In a screw clamp for grounding overhead lines, this part rides on the screw's tip and presses the conductor up into a 120° V.

Heights are from its own underside, offsets from the screw's axis.

- Screw tip: 12 mm, with a 12.6 mm head whose end is at height 19. A groove round it, 9.8 mm across and 5 wide, is centred at 12.5.
- A 3.5 × 24 spring pin is to lie in that groove and pull the part back down.
- The clamp's spine has its inner face 21.5 from the axis and is 51 wide and 6 thick. The part slides along it and must not turn.
- At the open stop it lands on a boss 25 mm across.
- Conductors of 4 to 38 mm; 10 kN of thrust.
- Carried on a pole, so light. Outdoors.
- 6,000 a year.

The thrust should run straight from screw to conductor. The socket is 12.7 mm across and ends at height 19, so the tip pushes on its floor, with 7.5 mm of metal between that and the crown. The pin's hole is 6.8 mm off the axis. There the pin clears the groove's bottom by 0.15 and catches the head by 1.25, and it carries load only on the way down.

Around the hub is an arched shell, 4 mm thick at the crown and 61 wide, that spreads the load along the conductor. Two gussets carry its ends back to the hub. Cheeks reach past the spine's face with 1.1 to 1.6 mm of play each side, so the jaw slides but can't turn.

A356 keeps it light, and T6 gives the strength for 10 kN. It is gravity die cast, drawn along the screw, with draft on hub and cheeks. Only socket and pin hole are machined.

The model, in CadQuery:

```python
"""Jaw."""

import cadquery as cq
from math import atan2, cos, radians, sin, tan

DRAFT = 1.5
TIP_L = 19
JAW_HALF, CHEEK_IN, JAW_DRAFT = 30.5, 26.5, 1
LIP, HEEL, CROWN = (-12.5, 14), (20.5, 7.5), 26.5
JAW_FACE = [LIP, (-12, 18), (-5, CROWN), (5.5, CROWN), (17, 17), HEEL]
JAW_UNDER = [(-9, LIP[1]), (-5, 22.5), (10, 22.5), (15.5, HEEL[1])]
JAW_RADII, CHEEK_TIP = (6, 8, 10, 20), (25, 32)
HUB_R, HUB_FRONT, GUSSET, GUSSET_FOOT = 13, 11, 5, 10
SOCKET_D = 12.7
PIN_D = 3.5
PIN_AT = (-6.8, 12.5)


def slope(angle):
    return tan(radians(angle))


def blend(body, near, radius):
    """Fills the inside corner that passes nearest to a point."""
    point = cq.Vertex.makeVertex(*near)
    edge = min(body.edges().vals(), key=lambda e: e.distance(point))
    return body.newObject([edge]).fillet(radius)


def rounded(points, radii):
    """Starts an outline across the jaw's width, with its inner corners rounded."""
    line = cq.Workplane("XY", origin=(0, 0, -JAW_HALF)).moveTo(*points[0])
    for before, at, after, radius in zip(points, points[1:], points[2:], radii):
        corner = cq.Vector(*at)
        back = (cq.Vector(*before) - corner).normalized()
        onward = (cq.Vector(*after) - corner).normalized()
        reach = radius / tan(back.getAngle(onward) / 2)
        start, end = corner + back * reach, corner + onward * reach
        line = line.lineTo(start.x, start.y).tangentArcPoint((end.x, end.y), relative=False)
    return line.lineTo(*points[-1])


def under_jaw():
    """All that lies under the jaw's shell; the die parts along it."""
    return (
        rounded(JAW_UNDER, (8, 11))
        .lineTo(60, HEEL[1])
        .lineTo(60, -30)
        .lineTo(-60, -30)
        .lineTo(-60, LIP[1])
        .close()
        .extrude(2 * JAW_HALF)
    )


def jaw_casting():
    lean = (CHEEK_TIP[1] + 1) * slope(JAW_DRAFT)
    under = under_jaw()

    hub = (
        cq.Workplane("XZ", origin=(0, CROWN - 2, 0))
        .moveTo(0, -HUB_R)
        .threePointArc((HUB_R, 0), (0, HUB_R))
        .lineTo(2 - HUB_FRONT, HUB_R)
        .tangentArcPoint((-HUB_FRONT, HUB_R - 2), relative=False)
        .lineTo(-HUB_FRONT, 2 - HUB_R)
        .tangentArcPoint((2 - HUB_FRONT, -HUB_R), relative=False)
        .close()
        .extrude(CROWN - 2, taper=DRAFT)
    )
    gussets = (
        cq.Workplane("YZ", origin=(-GUSSET, 0, 0))
        .polyline([(CROWN - 2, -JAW_HALF + 2), (CROWN - 2, JAW_HALF - 2), (GUSSET_FOOT, HUB_R - 2), (GUSSET_FOOT, 2 - HUB_R)])
        .close()
        .extrude(2 * GUSSET)
    )
    gusset_section = (
        cq.Workplane("XY", origin=(0, 0, -JAW_HALF))
        .polyline([(0, 0), (GUSSET - 2, 0), (GUSSET - 1, CROWN), (-1, CROWN)])
        .close()
        .extrude(2 * JAW_HALF)
    )
    hub = hub.union(gussets.intersect(gusset_section)).intersect(under)

    # the cheeks' top edge leaves the crown level and curves up to the tip
    rise = CHEEK_TIP[1] - CROWN
    half_turn = atan2(rise, CHEEK_TIP[0])
    sweep_r = (CHEEK_TIP[0] ** 2 + rise**2) / (2 * rise)
    cheeks = (
        cq.Workplane("XY", origin=(0, 0, -JAW_HALF))
        .moveTo(0, CROWN)
        .threePointArc((sweep_r * sin(half_turn), CROWN + sweep_r * (1 - cos(half_turn))), CHEEK_TIP)
        .lineTo(CHEEK_TIP[0] + 1, HEEL[1])
        .lineTo(0, HEEL[1])
        .close()
        .extrude(2 * JAW_HALF)
        .edges("|Z")
        .edges(">Y")
        .fillet(2)
    )
    between = (
        cq.Workplane("YZ", origin=(-JAW_HALF, 0, 0))
        .polyline([(0, -CHEEK_IN), (CHEEK_TIP[1] + 1, -CHEEK_IN - lean), (CHEEK_TIP[1] + 1, CHEEK_IN + lean), (0, CHEEK_IN)])
        .close()
        .extrude(2 * JAW_HALF)
    )
    cheeks = cheeks.cut(between)

    width = (
        cq.Workplane("YZ", origin=(-JAW_HALF, 0, 0))
        .polyline([(0, -JAW_HALF), (CHEEK_TIP[1] + 1, lean - JAW_HALF), (CHEEK_TIP[1] + 1, JAW_HALF - lean), (0, JAW_HALF)])
        .close()
        .extrude(2 * JAW_HALF)
    )
    jaw = (
        rounded(JAW_FACE, JAW_RADII)
        .lineTo(LIP[0], HEEL[1])
        .close()
        .extrude(2 * JAW_HALF)
        .union(cheeks)
        .cut(under)
        .intersect(width)
    )

    # the sides are rounded all along, except where the die parts
    def off_parting(edge):
        middle = cq.Vertex.makeVertex(*edge.positionAt(0.5).toTuple())
        return under.val().distance(middle) > 0.1

    sides = jaw.faces(">Z").edges().vals() + jaw.faces("<Z").edges().vals()
    jaw = jaw.newObject([e for e in sides if off_parting(e)]).fillet(0.8)
    jaw = jaw.union(hub)
    return blend(jaw, (HUB_R * 0.7, TIP_L, HUB_R * 0.7), 2)


socket = cq.Workplane("XZ", origin=(0, TIP_L, 0)).circle(SOCKET_D / 2).extrude(2 * TIP_L)
pin = (
    cq.Workplane("XY", origin=(0, 0, -HUB_R - 1))
    .moveTo(*PIN_AT)
    .circle(PIN_D / 2)
    .extrude(2 * HUB_R + 2)
)

result = jaw_casting().cut(socket).cut(pin)
```
